On each axle of a small robot, a chain sprocket must sit at a set distance from a bearing so that its chain runs true. This part keeps that distance and turns with the 19.98 mm axle. Taking the bearing ring's end face as zero, the sprocket's face is at 20 mm. The ring's face is 29 mm across. The bearing's housing surrounds the first 2 mm with a 29.2 mm bore, and a fixed rail surrounds 2 to 6 mm with a 30 mm hole; neither may be touched. The sprocket is locked to the axle separately, so allow 100 N along the axis and no torque. The place is dry but oily from the chain, and 400 are needed a year.

Only the length matters closely here, so the part is a plain tube: turned, bored and parted to 20 mm from 6061 bar. The 20.2 mm bore slides over the axle by hand, which helps when the sleeve is held inside the hull while the axle comes through. The outside is 26 mm. That leaves 1.6 mm all round to the bearing housing and 2 mm to the rail, and still gives a wall of 2.9 mm. The end faces have 210 mm² each, so 100 N presses with 0.5 MPa and aluminium is ample. It needs no key or screw, since it carries no torque, and no coating in this place. Tumbling takes off the burrs.

The model, in FreeCAD:

```python
"""Sprocket sleeve."""

import FreeCAD as App
import Part
from FreeCAD import Vector

PLATE = 4
RAIL_X = 76
AXLE_D = 20
SPROCKET_L = 31
GEARBOX_X = RAIL_X - PLATE
OUTPUT_SHOULDER = 22
SPROCKET_X = GEARBOX_X + OUTPUT_SHOULDER + SPROCKET_L  # the sprocket's face away from the sleeve, measured from the robot's middle
SLEEVE_X = RAIL_X - 2  # a sleeve from the inner bearing's ring sets the sprocket's line
SLEEVE = (26, AXLE_D + 0.2, SPROCKET_X - SPROCKET_L - SLEEVE_X)


def tube(outside, bore, length):
    body = Part.makeCylinder(outside / 2, length)
    return body.cut(Part.makeCylinder(bore / 2, length + 2, Vector(0, 0, -1)))


result = tube(*SLEEVE)
Part.show(result)
```
